A servo holds a drone's parachute lid shut with a hook on its output, and this carrier fixes the servo in the bay's front wall so that both come out together through the bay. The wall has an opening 50 mm wide, from 7 mm below to 5.6 mm above the servo's axis, and two M3 threads 40 mm apart and 12.5 mm below that axis; the recess on the bay's side is 56 mm wide, and the servo's arm turns 4.3 mm from the wall. The servo, 30 mm wide, 10 mm high and 35 mm deep, has its output face 1.3 mm inside the bay and two lugs 1.5 mm thick, with holes 40 mm apart, 16.2 mm beyond the wall; the lid pulls up on the hook with 15 N, 7 mm from the output face, and 100 carriers are needed a year.

The pull acts in front of the servo while its lugs lie far behind, so the case needs support near its output as well. The carrier is a plate with a window round the case and two arms that reach through the wall to the lugs. Printing in PA12 makes it in one piece without tooling.

The plate is 53 mm wide and 2.5 mm thick. With countersunk screws it stays 1.8 mm clear of the servo's arm. The window leaves 0.3 mm at each end of the case and 0.25 mm above and below it.

About the lugs, the window's top edge takes 15 × 24.5 / 17.5 = 21 N. Spread along the case, that gives about 18 MPa in the 3.25 mm strip above it, well under the nylon's strength.

The arms are 8.8 mm wide, to pass through the wall's opening, and have 3 mm holes for the inserts that take the lug screws.

CAD program (FreeCAD, mm):

```python
"""Latch carrier. Screwed to the bay's front wall from inside. Its window takes the lid's pull, and two arms take the servo's lugs.

Drawn in the drone's frame, z up and y forward, out of the bay through the wall: the wall's face on the bay's side lies at y = 257.3, the servo's axis at x = -116, z = 19.
"""

import FreeCAD as App
import Part
from FreeCAD import Vector

BAY_Y = (100, 255)
SERVO_CASE = (10, 30, 35)
SERVO_AXIS = 7
SERVO_LUG = 5
LUG_T = 1.5
INSERT_D = 3
BAY_WALL = 1.2
LATCH_X = -116
LATCH_Z = 19
BAY_OUT, CARRIER_T, CARRIER_SCREW_Z = 3.5, 2.5, 6.5  # from the bay's opening to the wall's far face; the plate's thickness; the level of its screws
CLEAR = {2: 2.4, 3: 3.4, 4: 4.5, 5: 5.5, 6: 6.6, 8: 9}
Y = Vector(0, 1, 0)
Z = Vector(0, 0, 1)

SERVO_LUGS = [(y, -SERVO_CASE[2] / 2) for y in (-SERVO_AXIS - SERVO_LUG, SERVO_CASE[1] - SERVO_AXIS + SERVO_LUG)]
LATCH_FACE, BAY_FRONT = BAY_Y[1] + 1, BAY_Y[1] + BAY_OUT - BAY_WALL
LATCH_LUGS = [Vector(LATCH_X + y, LATCH_FACE - z, LATCH_Z - LUG_T / 2) for y, z in SERVO_LUGS]
CARRIER_X = [lug.x for lug in LATCH_LUGS]
CARRIER_SEATS = [Vector(x, BAY_FRONT, CARRIER_SCREW_Z) for x in CARRIER_X]


def rod(d, start, end):
    """A round pin from one point to another."""
    run = end - start
    return Part.makeCylinder(d / 2, run.Length, start, run)


def slab(xs, ys, zs):
    """A square block between these limits."""
    return Part.makeBox(xs[1] - xs[0], ys[1] - ys[0], zs[1] - zs[0], Vector(xs[0], ys[0], zs[0]))


def grown(limits, by):
    return limits[0] - by, limits[1] + by


ys = (BAY_FRONT - CARRIER_T, BAY_FRONT)
carrier = slab(grown(CARRIER_X, 6.5), ys, (CARRIER_SCREW_Z - 5.5, LATCH_Z + 8.5))
carrier = carrier.cut(slab(grown(CARRIER_X, 0.3 - SERVO_LUG), ys, grown((LATCH_Z, LATCH_Z), SERVO_CASE[0] / 2 + 0.25)))
for lug in LATCH_LUGS:
    carrier = carrier.fuse(slab(grown((lug.x, lug.x), 4.4), (ys[1], lug.y + 5), (lug.z - 5.7, lug.z)))
    carrier = carrier.cut(rod(INSERT_D, lug, lug - Z * 6))
for seat in CARRIER_SEATS:
    head = seat - Y * CARRIER_T
    carrier = carrier.cut(rod(CLEAR[3], head, seat))
    carrier = carrier.cut(Part.makeCone(3.4, 3.4 - CARRIER_T, CARRIER_T, head, Y))

result = carrier.removeSplitter()
Part.show(result)
```
